- Closes the underside of a robot arm's outer link and carries its valve and circuit board.
- Datum: the elbow axis, x along the link.
- Link: a trough with round ends, 94 mm wide, 260 mm between end centres. M4 threads at x = 38 and 208, y = ±39.
- A picking tool hangs at x = 260. Its four M4 screws, on a 62 mm circle at 45 degrees, pass the lid into the link.
- Hose and sensor lead run down into the tool at its centre.
- Board: 76 × 46 mm, M3 at x = 53 and 119, y = ±18.
- Valve: M4 at x = 134 and 198, y = 0.
- The arm starts and stops hard, so weight counts.
- 200 a year.

Weight at the arm's end costs motor torque, so the lid is plain 2 mm aluminium sheet, about 0.17 kg. It follows the link's outline, 354 × 94 mm with round ends.

Two millimetres is too thin for threads. Board and valve therefore stand on pressed-in standoffs and studs, in holes of 4.2 and 4.04 mm, and come away with the lid as one unit for service.

At the tool the sheet lies clamped between tool and link. The four screws pass it in 4.5 mm holes and go on into the link, so it is pressed but carries no bending. A 24 mm hole in the middle takes a grommet for hose and lead.

It is laser-cut flat, with no bends, and powder-coated.

The part in CadQuery (millimetres):

```python
"""Outer lid."""

import math
import cadquery as cq


def pm(size):
    return (-size, size)


def grid(firsts, seconds):
    return [(a, b) for a in firsts for b in seconds]


def ring(diameter, count, start=0):
    turns = [math.radians(start + 360 * k / count) for k in range(count)]
    return [(diameter / 2 * math.cos(t), diameter / 2 * math.sin(t)) for t in turns]


CLEAR = {3: 3.4, 4: 4.5, 5: 5.5, 6: 6.6, 8: 9, 12: 13.5}
STUD_HOLE = 4.04
STANDOFF_HOLE = 4.2
EAR_OUT = 7
UNITS = {"Servo drive": (104, 34, 120, 3), "Converter": (104, 44, 100, 2), "Contactor": (40, 40, 60, 3), "Fuse block": (100, 44, 45, 6),
         "Vacuum pump": (110, 74, 110, 2), "Brake resistor": (150, 40, 22, 1), "Navigation computer": (180, 110, 55, 4),
         "Vision computer": (130, 105, 55, 3), "Safety controller": (100, 70, 45, 4), "Network switch": (80, 70, 30, 4),
         "Vacuum valve": (50, 24, 32, 3), "Pump relay": (56, 18, 40, 3), "Backup battery": (96, 60, 36, 3)}
VALVE_BOARD_SCREWS = grid(pm(33), pm(18))
LINK_W = 94
LID_T = 2
OUTER_L = 260
OUTER_LID_SCREWS = grid((38, 208), pm(39))
ARM_BOARD_X = 86
ARM_VALVE_X = 166
HOSE_WAY_D = 24
TUBE_SCREWS = ring(62, 4, 45)


def moved(points, du, dv):
    return [(u + du, v + dv) for u, v in points]


def unit_screws(name):
    return grid(pm(UNITS[name][0] / 2 + EAR_OUT), [0])


def link_outline(length):
    return cq.Workplane("XY").center(length / 2, 0).slot2D(length + LINK_W, LINK_W)


lid = link_outline(OUTER_L).extrude(LID_T)
for points, d in ((OUTER_LID_SCREWS + moved(TUBE_SCREWS, OUTER_L, 0), CLEAR[4]), ([(OUTER_L, 0)], HOSE_WAY_D),
                  (moved(VALVE_BOARD_SCREWS, ARM_BOARD_X, 0), STANDOFF_HOLE), (moved(unit_screws("Vacuum valve"), ARM_VALVE_X, 0), STUD_HOLE)):
    lid = lid.faces(">Z").workplane(origin=(0, 0, LID_T)).pushPoints(points).hole(d)

result = lid
```
